We need the adapter between a robot's tool flange and the frame of its bag gripper. The wrist is at the limit of its payload, so every kilogram counts.

Datum: the flange's face and axis, with the gripper below.
- Flange to ISO 9409-1-125-6-M10: six M10 on a 125 mm circle from 0°, an 80 mm pilot recess 6 mm deep, and a 10 mm dowel on the same circle at 30°.
- Gripper: two slotted aluminium beams along x, 45 mm wide, centred at y = ±85 mm. They hang on M8 screws into slot nuts, at x = ±100 mm.
- The M10 screws go in from below, between the beams. Their heads are 16 mm wide.
- Two hose clips sit on top, each on an M5 screw at x = ±102, y = 0.
- Peak loads: 6 kN hanging and 400 N m about the axis.
- Yearly need: 60.

Weight points to aluminium. A plate of 240 by 215 mm just covers both beams, and at 15 mm thick it weighs about 2.1 kg, where steel would be 6.

It is strong enough. Each beam pulls with 3 kN, 31 mm outside the nearest M10 screws. That is 93 N m on a section 218 mm wide between the holes, or about 11 MPa.

On top is a spigot of 79.96 mm, 4 mm high, which centres the gripper in the flange's recess and doesn't touch its bottom. The dowel hole is 10.1 mm, so it sets the angle without fighting the spigot. Torque goes through the clamped face.

The M10 heads come within 0.4 mm of the beams, so the beams must be set true before they are tightened.

Spigot and plate are milled from one piece in two set-ups. That keeps spigot and screw holes true to each other, and 60 a year justifies no casting.

The part in CadQuery (millimetres):

```python
"""Gripper mount."""

import cadquery as cq

CLEAR = {3: 3.4, 4: 4.5, 5: 5.5, 6: 6.6, 8: 9, 10: 11, 12: 13.5, 16: 17.5}
LEAD_IN = 0.5
CLIP_X = 88
CLIP_SCREW = 14
FLANGE_PCD = 125
FLANGE_PILOT = 80
FLANGE_DOWEL = 10
MOUNT, MOUNT_T, MOUNT_SCREW_X = (240, 215), 15, 100
BEAM_Y = 85

part = (
    cq.Workplane("XY")
    .rect(*MOUNT)
    .extrude(-MOUNT_T)
    .edges("|Z")
    .fillet(10)
    .moveTo(0, 0)
    .circle((FLANGE_PILOT - 0.04) / 2)
    .extrude(4)
    .faces(">Z")
    .edges()
    .chamfer(LEAD_IN)
)

result = (
    cq.Workplane("XY")
    .add(part)
    .polarArray(FLANGE_PCD / 2, 0, 360, 6)
    .hole(CLEAR[10])
    .polarArray(FLANGE_PCD / 2, 30, 360, 1)
    .hole(FLANGE_DOWEL + 0.1)
    .rarray(2 * MOUNT_SCREW_X, 2 * BEAM_Y, 2, 2)
    .hole(CLEAR[8])
    .polarArray(CLIP_X + CLIP_SCREW, 0, 360, 2)
    .hole(5)
)
```
